The hub joins a one-sided arm to a fixed vertical shaft and must turn almost without drag. Heights are from the arm's axis; y points away from the arm.

- Bearings: two 608 (8 x 22 x 7), clamped on the shaft by their inner rings, with top faces at -25 and -50.
- The shaft's nut, 15 across corners, and the shaft's end reach up to -19. The fixed post below ends at -62.
- Arm: 14 diameter. Its end must stop at y = 15, which sets the flight radius; a 3 mm dowel crosses it at y = 9.
- The arm's moment is 0.6 N m, and it must not rattle.
- Contact: an M6 x 6 screw on the axis, its head seated at -10.5 and its tip facing down, removable from above.
- An insulating cap sits on top at +12, with M3 screws at (-11.5, -6.5) and (11.5, 6.5), and an M3 terminal at (-12, 6).
- The hub must not lift off.
- Quantity: 2 a year.

The bearings matter most here. The load turns with the hub, so it always presses on the same spot of each outer ring, and these rings can slide in an H7 bore without creeping. A press fit would close the balls' clearance and add drag. Each bearing carries 0.6 / 0.025 = 24 N.

The hub hangs by a shoulder on the upper ring. The lower ring floats, and a circlip groove below it keeps the hub from lifting.

I turn it from 6061 bar, 36 mm across at the arm and 32 mm at the skirt, and bore both seats in one chucking so that they line up. The arm's socket is milled blind, with its floor at y = 15. A reamed hole takes the dowel, and an M4 set screw from above takes up the play. An 11 mm well from the top gives access to the contact screw when cap and arm are off.

The model, in CadQuery:

```python
"""Hub."""

import cadquery as cq

PITCH = {2: 0.4, 2.5: 0.45, 3: 0.5, 4: 0.7, 5: 0.8, 6: 1, 8: 1.25}  # ISO metric coarse
LEAD_IN = 0.3  # chamfer on small fits
EDGE = 0.5  # chamfer on large pieces
HUB_D, HUB_HALF = 36, 12
SKIRT_D, SKIRT_Z = 32, -60
HUB_BEARING = (8, 22, 7)  # 608: bore, outside, width
HUB_SHOULDER_Z, HUB_SPAN = -25, 25  # top of the upper bearing, and from bearing to bearing
RECESS_D, RECESS_Z = 18, -16  # room for the shaft's nut
CIRCLIP_GROOVE, CIRCLIP_SLOT = 23, 1.1  # DIN 472 22 x 1
HUB_LOW_Z = HUB_SHOULDER_Z - HUB_SPAN - HUB_BEARING[2]  # underside of the lower bearing
ARM_FLOOR = 15  # the arm's socket is blind, and its floor sets the flight radius
ARM_PIN_Y = 9
ARM_PIN_D = 3
ARM_PIN_Z = -9
ARM_LOCK_Y = -12
WELL_D, WELL_Z = 11, -10.5  # down to the contact screw: with cap and arm off, the return contact comes out this way
PILLAR_AT = (-12, 6)
CAP_SCREWS, CAP_THREAD = [(-11.5, -6.5), (11.5, 6.5)], 8
ARM_D = 14


def core(m):
    """Tap drill for an M thread."""
    return {8: 6.8}.get(m, round(m - PITCH[m], 2))


def drilled(m, depth):
    """Depth of the tap drill under a blind thread."""
    return depth + 3 * PITCH[m]


ARM_PIN_DEPTH = HUB_HALF - ARM_PIN_Z + 1

bore = HUB_BEARING[1]  # H7 for two 608 bearings: the load turns with their outer rings, which slide in, and the lower one floats
section = [
    # outside, upward
    (bore / 2 + EDGE, SKIRT_Z),
    (SKIRT_D / 2 - EDGE, SKIRT_Z),
    (SKIRT_D / 2, SKIRT_Z + EDGE),
    (SKIRT_D / 2, -HUB_HALF),
    (HUB_D / 2 - EDGE, -HUB_HALF),
    (HUB_D / 2, -HUB_HALF + EDGE),
    (HUB_D / 2, HUB_HALF - EDGE),
    (HUB_D / 2 - EDGE, HUB_HALF),
    # inside, downward
    (WELL_D / 2, HUB_HALF),
    (WELL_D / 2, WELL_Z),
    (6 / 2, WELL_Z),
    (6 / 2, RECESS_Z),
    (RECESS_D / 2, RECESS_Z),
    (RECESS_D / 2, HUB_SHOULDER_Z),
    (bore / 2, HUB_SHOULDER_Z),
    (bore / 2, HUB_LOW_Z),
    (CIRCLIP_GROOVE / 2, HUB_LOW_Z),
    (CIRCLIP_GROOVE / 2, HUB_LOW_Z - CIRCLIP_SLOT),
    (bore / 2, HUB_LOW_Z - CIRCLIP_SLOT),
    (bore / 2, SKIRT_Z + EDGE),
]
hub = cq.Workplane("XZ").polyline(section).close().revolve(360, (0, 0), (0, 1))

# the arm's socket
hub = (
    hub.copyWorkplane(cq.Workplane("XZ", origin=(0, -HUB_D / 2, 0)))
    .pushPoints([(0, 0)])
    .cskHole(ARM_D, ARM_D + 4, 90, depth=HUB_D / 2 + ARM_FLOOR)
)

# holes from the top
hub = (
    hub.faces(">Z")
    .workplane(origin=(0, 0, HUB_HALF))
    .pushPoints([(0, ARM_LOCK_Y)])
    .hole(4, HUB_HALF)
    .pushPoints([(0, ARM_PIN_Y)])
    .cskHole(ARM_PIN_D, ARM_PIN_D + 2 * LEAD_IN, 90, depth=ARM_PIN_DEPTH)
    .pushPoints([*CAP_SCREWS, PILLAR_AT])
    .hole(3, CAP_THREAD)
    .pushPoints([*CAP_SCREWS, PILLAR_AT])
    .hole(core(3), drilled(3, CAP_THREAD))
)

result = hub
```
